- Closes the top of a battery can and passes the hold-down load to its rim.
- Datum: centre of the can; z = 0 at the rim.
- Can: 195 x 250 mm outside. A gasket lies 3 mm thick on the rim; its skirt hangs outside the can and needs 1.8 mm all round.
- Four latch strikes, at y = ±69.5, have the inner faces of their legs at x = ±100.5 and pull down with 131 N each.
- A hold-down bar 22.2 mm wide lies across the top at y = 0. Rods pull on it at x = ±111.75, with 360 N each at 3 g and 1,080 N each at 9 g, once; bending is then allowed.
- From inside, rubber feet push up with about 456 N, and gas with up to 341 N.
- A plate on the front wall reaches up to z = -8.8.
- Caustic mist inside.
- 2,000 a year.

A shallow pan without seams keeps gas in and has stiff edges. I draw it from a laser-cut blank of 1.2 mm stainless 304, then restrike and trim it. Folding would leave four corners to weld tight.

Outside it measures 201 x 256 mm, which leaves 1.8 mm round the can for the gasket's skirt and lets the strikes lie against its sides. The skirt makes it 11.5 mm deep: it laps the can by 7.3 mm and ends 1.5 mm above the front plate.

The edge radius is 3 mm outside and 1.8 mm inside. It ends exactly above the can's outer face, so the gasket has a flat seat over the whole rim. A larger radius would curve the seat there. This radius is too small for one draw, hence the restrike.

The hold-down load goes into the edges beneath the bar. I expect the skirt to begin to yield at about 700 N a rod, so the 9 g case leaves a bend and has to be tested.

CAD program (FreeCAD, mm):

```python
"""Cover; here z = 0 is its top face, 4.2 mm above the can's rim."""

import FreeCAD as App
import Part
from FreeCAD import Vector

COVER_W = 201
COVER_L = 256
COVER_H = 11.5
COVER_T = 1.2
COVER_R = 3


def pan(inset, deep):
    """The cover's outer form, inset smaller all round, hanging from z = -inset to -deep."""
    width = COVER_W - 2 * inset
    length = COVER_L - 2 * inset
    box = Part.makeBox(
        width, length, deep - inset, Vector(-width / 2, -length / 2, -deep)
    )
    # every edge but the four at the bottom
    edges = [e for e in box.Edges if e.CenterOfMass.z > -deep + 1]
    return box.makeFillet(COVER_R - inset, edges)


result = pan(0, COVER_H).cut(pan(COVER_T, COVER_H))
Part.show(result)
```
